- A machine's ram may move fast until it nears the table. From there on it must creep or stop. An inductive sensor on the fixed side recognises this zone by a target on the ram: the part to design.
- The ram's surface is a flat steel tube wall. The sensor's face passes 4.5 mm from it. The sensor is 12 across and sees mild steel at up to 2.
- Datum: the point on the ram that faces the sensor's middle when the zone begins. The ram can then sink another 157 to a steel stop, and the sensor must stay covered all the way.
- The start must be sharp, as a lowered cutter is then only 7.5 above the table.
- Beside the sensor's path, a sheet guard ends 16 from its middle on one side. A second sensor runs 36 away on the other.
- No load. 20 machines a year, one each.

If the target were shorter than the way to the stop, the control would take the ram for free again and could speed it up toward the stop. So the flag covers the whole zone and more: it is 187 long, the 157 of travel plus 30.

It is a strip of 3 mm S235, cut by laser and welded to the ram. The thickness brings its face to 1.5 from the sensor, within the range of 2, while the bare tube at 4.5 stays unseen. Mild steel matters, because on aluminium such a sensor's range falls to less than half, and 1.5 would be too far.

The strip is 20 wide. That covers the 12 sensor with 4 to spare on each side, leaves 6 to the guard, and ends 20 short of the second sensor's edge.

Its lower end is cut square and lies at the datum, so the signal changes at one definite height.

CAD program (CadQuery, mm):

```python
"""Creep flag. It covers the lower sensor all the way down to the stop. With the spindle up the ram creeps there at 20 mm/s;
with the spindle down the ram runs at 100 mm/s at most, and stops within 3.5 of the flag's edge.
The origin is the middle of the face that is welded to the ram, 93.5 above the datum; y runs along the ram's travel, z toward the sensor."""

import cadquery as cq

RAM_TRAVEL = (-1262, 98)  # from the steel stop, on which the cold nozzle stays 3 over the plates, to the buffer
RAM_LIMITS = (-1105, 88)  # where the sensors trip; at the lower one the lowered cutter is 7.5 over the plates
FLAG = (20, 30, 3)
CREEP_FLAG_L = RAM_LIMITS[0] - RAM_TRAVEL[0] + FLAG[1]

flag = cq.Workplane("XY").box(FLAG[0], CREEP_FLAG_L, FLAG[2], centered=(True, True, False))

result = flag
```
